A graduated glass circle, 144 mm outside, 62 mm bore and 6 mm thick, has to be carried on a rotating spindle and adjusted until its lines run true. The angle is read at 66 mm radius, where 0.0064 mm of error is 20 seconds, and fixed optical parts come in to 53 mm from the axis.

The spindle is 41.98 mm in diameter here. Ground spacers of 58 and 50 mm outside diameter stand 44 mm apart in front and behind, and a nut further back on the spindle clamps the whole row. The front of the glass lies 2 mm behind the front spacer. The adjustment is made from the side with a key while the spindle is turned, and must then hold for years in a clean, closed room. The yearly need is 200.

Glass cannot be pressed or clamped hard, so it is cemented to a steel carrier and the carrier is what moves. I turn it from C45, with its glass seat and end faces square to the bore.

The bore is 42.4 mm, giving about 0.2 mm of shift in every direction on the spindle. Four M5 radial threads in a 10 mm thick flange take the centring screws; once the lines run true, the spindle nut clamps the 44 mm length and friction holds the setting. M5 x 20 screws end below the flange's rim, so nothing projects as it turns.

The glass sits on a 61.8 mm spigot, which leaves 0.1 mm a side for cement, and against the flange 8 mm from the front face. At 92 mm across, the flange backs the glass well while its 46 mm radius stays 7 mm inside the fixed optics. Behind it the body drops to 58 mm.

The part in build123d (millimetres):

```python
"""Circle hub. Four screws shift it on the turning spindle until the circle's lines run true; the lock nut then clamps it."""

from math import cos, radians, sin
from build123d import *

BORE_D = 80
FRONT_BEARING = (50, 59.6, BORE_D, 32)
COLLAR_D = 58
WHEEL_BORE = 42
FRONT_Y, FRONT_SPACER, HUB_L, HUB_FLANGE, CENTRING = 4, 30, 44, (92, 10), 0.2
GLASS_BORE = 62
GLASS_T = 6
GLASS_Y = 68
FRONT_END = FRONT_Y + FRONT_BEARING[3]
HUB_Y = FRONT_END + FRONT_SPACER
GLASS_END = GLASS_Y + GLASS_T


def polar(r, angle):
    return Vector(r * cos(radians(angle)), r * sin(radians(angle)))


def half_section(*corners):
    """The half section of a turned piece: (diameter, z) or (diameter, z, chamfer) at each corner."""
    at = [Vector(c[0] / 2, 0, c[1]) for c in corners]
    points = []
    for k, c in enumerate(corners):
        sides = (at[k - 1], at[(k + 1) % len(at)])
        points += [at[k] + (s - at[k]).normalized() * c[2] for s in sides] if len(c) > 2 else [at[k]]
    return Face(Wire.make_polygon(points))


class Turned(BasePartObject):
    """A half section revolved about z."""

    def __init__(self, *corners, mode=Mode.ADD):
        super().__init__(Solid.revolve(half_section(*corners), 360, Axis.Z), mode=mode)


def facing(at, way, x_dir=None):
    """A place whose z points that way."""
    return Location(Plane(origin=at, x_dir=x_dir, z_dir=way))


HUB_BORE, HUB_FACES = WHEEL_BORE + 2 * CENTRING, (GLASS_END - HUB_Y, GLASS_END - HUB_Y + HUB_FLANGE[1])
CENTRING_SCREWS = [facing(polar(HUB_FLANGE[0] / 2, a) + (0, 0, sum(HUB_FACES) / 2), polar(1, a)) for a in range(45, 360, 90)]

flange, (a, b) = HUB_FLANGE[0], HUB_FACES
with BuildPart() as p:
    Turned((HUB_BORE, 0), (GLASS_BORE - 0.2, 0, 0.5), (GLASS_BORE - 0.2, a), (flange, a, 0.5), (flange, b, 0.5),
           (COLLAR_D, b), (COLLAR_D, HUB_L, 0.5), (HUB_BORE, HUB_L))
    with Locations(*CENTRING_SCREWS):
        Hole(2.5, flange / 2 - 10)

result = p.part
```
